Lower cover of a robot that hangs from a rail in damp, dusty galleries. Datum: middle of its underside; y runs along the rail.

- Above its floor lies an aluminium tub, 240 × 406, with M3 threads on the border of a 5 × 7 grid, 55 across and 66 along.
- A 132 mm camera hood turns through the centre.
- Through the floor: 46 mm grilles at (-61, -143) and (54, 103); microphone 15 at (0, -161); probe 16 at (-59, -91); lamp 16 × 20 at (73, -103).
- In each end, at height 54: a window 77 × 41 in the middle, and 44 mm sensor bosses at x ±81.5.
- Side covers come down to height 54 within y ±118, rising to 110 at y ±180.
- The space inside must be vented.
- Length up to 550, width up to 280.
- It carries only itself and small sensors.
- 120 a year.

This is a large, lightly loaded cover with rounded ends, needed 120 times a year. The noses have a radius of 55 and curl back above their middle, so a formed sheet would lock on its tool. I have the body rotationally moulded shut, 514 × 254 with a 3.5 wall, then routed open.

Twenty countersunk screws pin the floor to metal all round. A plastic that swells in damp air would buckle between them, so I choose PVC, moulded from a plastisol that sets hard.

The rim is 101 high at the ends and drops to 51 in the middle, which keeps it under the side covers. Long edges have a radius of 12, which the moulding fills easily. The hood's hole is 135, leaving 1.5 all round.

Each grille is a row of 3 mm slots. Three sloping slots near each end of both sides vent the space. The countersinks leave about 1.8 of floor under the screw heads.

CAD program (CadQuery, mm):

```python
"""Tray."""

import math
import cadquery as cq

TRAY_W, TRAY_RUN, NOSE_R, TRAY_EDGE_R, TRAY_WALL = 254, 404, 55, 12, 3.5
TRAY_RIM, TRAY_WAIST, WAIST_Y, RIM_Y = 101, 51, 123, 181
FLOOR_PITCH = (55, 66)
FLOOR_SCREWS = [(i * FLOOR_PITCH[0], j * FLOOR_PITCH[1]) for j in range(-3, 4) for i in range(-2, 3) if abs(i) == 2 or abs(j) == 3]
WINDOW_W = 77
WINDOW_H = 41
WINDOW_R = 4
WINDOW_Z = 54
BOSS_X = 81.5
BOSS_D = 44
GILL_Y, GILL_PITCH, GILL_Z, GILL_L, GILL_W, GILL_ANGLE = 158, 25.5, 56, 54, 7, 52
GRILLE_D, GRILLE_SLOT, GRILLE_PITCH = 46, 3, 5.5
SPEAKER_AT, GAS_AT, MIC_AT, PROBE_AT, LAMP_AT = (-61, -143), (54, 103), (0, -161), (-59, -91), (73, -103)
MIC_D, PROBE_D, LAMP_SIZE = 15, 16, (16, 20)
NOSE_Y = TRAY_RUN / 2 + NOSE_R
HEAD_HOLE = 135
CLEAR = {2: 2.4, 2.5: 2.9, 3: 3.4, 4: 4.5, 5: 5.5, 6: 6.6, 8: 9, 12: 13}


def tray_body(wall=0):
    """The closed moulding from which the tray is cut, or the room inside it."""
    height = 2 * (NOSE_R - wall)
    return (
        cq.Workplane("YZ", origin=(0, 0, NOSE_R))
        .slot2D(TRAY_RUN + height, height)
        .extrude(TRAY_W / 2 - wall, both=True)
        .faces("|X")
        .edges()
        .fillet(TRAY_EDGE_R - wall)
    )


def tray_top_cut():
    """All above the rim, seen from the side."""
    half = [(WAIST_Y, TRAY_WAIST), (RIM_Y, TRAY_RIM), (NOSE_Y + 20, TRAY_RIM), (NOSE_Y + 20, 2 * NOSE_R + 20)]
    return (
        cq.Workplane("YZ")
        .polyline(half + [(-y, z) for y, z in half[::-1]])
        .close()
        .extrude(TRAY_W, both=True)
        .edges("|X")
        .filter(lambda e: abs(e.Center().y) < RIM_Y + 1)
        .fillet(15)
    )


def gills():
    slots = cq.Workplane("YZ")
    for end in (-1, 1):
        slots = slots.pushPoints([(end * (GILL_Y + k * GILL_PITCH), GILL_Z) for k in range(3)]).slot2D(
            GILL_L, GILL_W, end * GILL_ANGLE
        )
    return slots.extrude(TRAY_W, both=True)


def floor_openings():
    openings = (
        cq.Workplane("XY")
        .moveTo(*LAMP_AT)
        .rect(LAMP_SIZE[0] + 1, LAMP_SIZE[1] + 1)
        .extrude(TRAY_WALL)
        .edges("|Z")
        .fillet(2)
        .pushPoints([(0, 0)])
        .circle(HEAD_HOLE / 2)
    )
    for across in (k * GRILLE_PITCH - 3.5 * GRILLE_PITCH for k in range(8)):
        openings = openings.pushPoints([(x, y + across) for x, y in (SPEAKER_AT, GAS_AT)]).slot2D(
            round(2 * math.sqrt(GRILLE_D**2 / 4 - across**2)), GRILLE_SLOT
        )
    for place, d in ((MIC_AT, MIC_D), (PROBE_AT, PROBE_D)):
        openings = openings.pushPoints([place]).circle(d / 2 + 0.5)
    return openings.extrude(TRAY_WALL)


def nose_openings():
    return (
        cq.Workplane("XZ", origin=(0, 0, WINDOW_Z))
        .rect(WINDOW_W + 0.2, WINDOW_H + 0.2)
        .extrude(NOSE_Y + 1, both=True)
        .edges("|Y")
        .fillet(WINDOW_R + 0.1)
        .pushPoints([(-BOSS_X, 0), (BOSS_X, 0)])
        .circle(BOSS_D / 2 + 0.1)
        .extrude(NOSE_Y + 1, both=True)
    )


tray = (
    tray_body()
    .cut(tray_body(TRAY_WALL))
    .cut(tray_top_cut())
    .cut(gills())
    .cut(nose_openings())
    .cut(floor_openings())
)

# countersunk holes for ISO 10642, opening downward
result = (
    tray.faces("<Z")
    .workplane(origin=(0, 0, 0))
    .pushPoints(FLOOR_SCREWS)
    .cskHole(CLEAR[3], 2 * 1.12 * 3, 90, depth=TRAY_WALL)
)
```
